Small wheels press a robot's rubber track onto the ground, running between two rows of guide lugs on the belt.

What the wheel meets, from its own centre:

- Belt's inner face: 34 mm below the axle
- Lugs: begin 21 mm to each side; they guide the belt sideways against the wheel, and need about 3 mm of play
- Carrying plates: 19.6 mm to each side, must not rub
- Two sealed bearings 17 x 35 x 10 mm, from 6 to 16 mm on each side
- Radial load: up to 1.8 kN, when one wheel stands on a stone
- Mud, grit and water

The chassis is over its mass target, so every part should be light. Yearly need: 1,200.

With the belt 34 mm below the axle, the wheel is 68 mm across. A width of 36 mm gives the lugs their 3 mm each side and clears the carrying plates by 1.6 mm.

Mass points to aluminium: about 73 cm³ weighs 0.20 kg in 6061-T6 and would weigh 0.58 kg in steel. Strength is no obstacle. The 1.8 kN load puts only 1,800 / (2 × 35 × 10) = 2.6 MPa on the bearing seats, and a solid wheel would have 16.5 mm of metal between seats and tread. It would be over a quarter heavier than it need be, and miss the call for light parts. So each face has a turned groove, from 44 to 56 mm in diameter and 12 mm deep from the rim's face. The two grooves take out 20 cm³, or 55 g, and leave 4.5 mm round the bearings, a 6 mm rim and a 12 mm web. Even with the whole load at the rim's edge, carried by only 30 mm of its length, the rim bends at 1,800 × 12 / (30 × 6² / 6) = 120 MPa, under half the yield strength of 6061-T6.

The bearings press in from both sides against a 12 mm wide lip, bored to 30 mm, which sets their spacing. Inside its groove, each face is recessed 2 mm, level with the bearings. Chamfers of 2 mm ease the lugs past the rim. The whole shape is turned from a sawn blank, then anodised.

The part in build123d (millimetres):

```python
"""Road wheel."""

from build123d import *

ROAD_D = 68
SEAT_PRESS = 0.015
WHEEL_BEARING_D = 35
WHEEL_BEARING_W = 10
WHEEL_LIP_D = 30
ROAD_W, ROAD_RECESS = 36, 2
ROAD_GROOVE_D, ROAD_HUB_D, ROAD_GROOVE = 56, 44, 12  # a groove in each face saves mass between rim and hub
ROAD_BEARING_U = ROAD_W / 2 - ROAD_RECESS - WHEEL_BEARING_W
LEAD_IN = 0.5


def section(*corners):
    """Half the section of a turned piece, from corners (diameter, z) or (diameter, z, chamfer)."""
    points = []
    for k, corner in enumerate(corners):
        here, before, after = (Vector(c[0] / 2, c[1]) for c in (corner, corners[k - 1], corners[(k + 1) % len(corners)]))
        points += [here + (to - here).normalized() * corner[2] for to in (before, after)] if len(corner) > 2 else [here]
    with BuildSketch(Plane.XZ, mode=Mode.PRIVATE) as sketch:
        with BuildLine():
            Polyline(*points, close=True)
        make_face()
    return sketch.sketch


half, face, seat = ROAD_W / 2, ROAD_W / 2 - ROAD_RECESS, WHEEL_BEARING_D - SEAT_PRESS
web = half - ROAD_GROOVE
side = [(ROAD_D, half, 2), (ROAD_GROOVE_D, half, 1), (ROAD_GROOVE_D, web), (ROAD_HUB_D, web), (ROAD_HUB_D, face, LEAD_IN), (seat, face, LEAD_IN), (seat, ROAD_BEARING_U), (WHEEL_LIP_D, ROAD_BEARING_U)]
with BuildPart() as wheel:
    revolve(section(*side, *[(d, -z, *edge) for d, z, *edge in side[::-1]]), axis=Axis.Z)

result = wheel.part
```
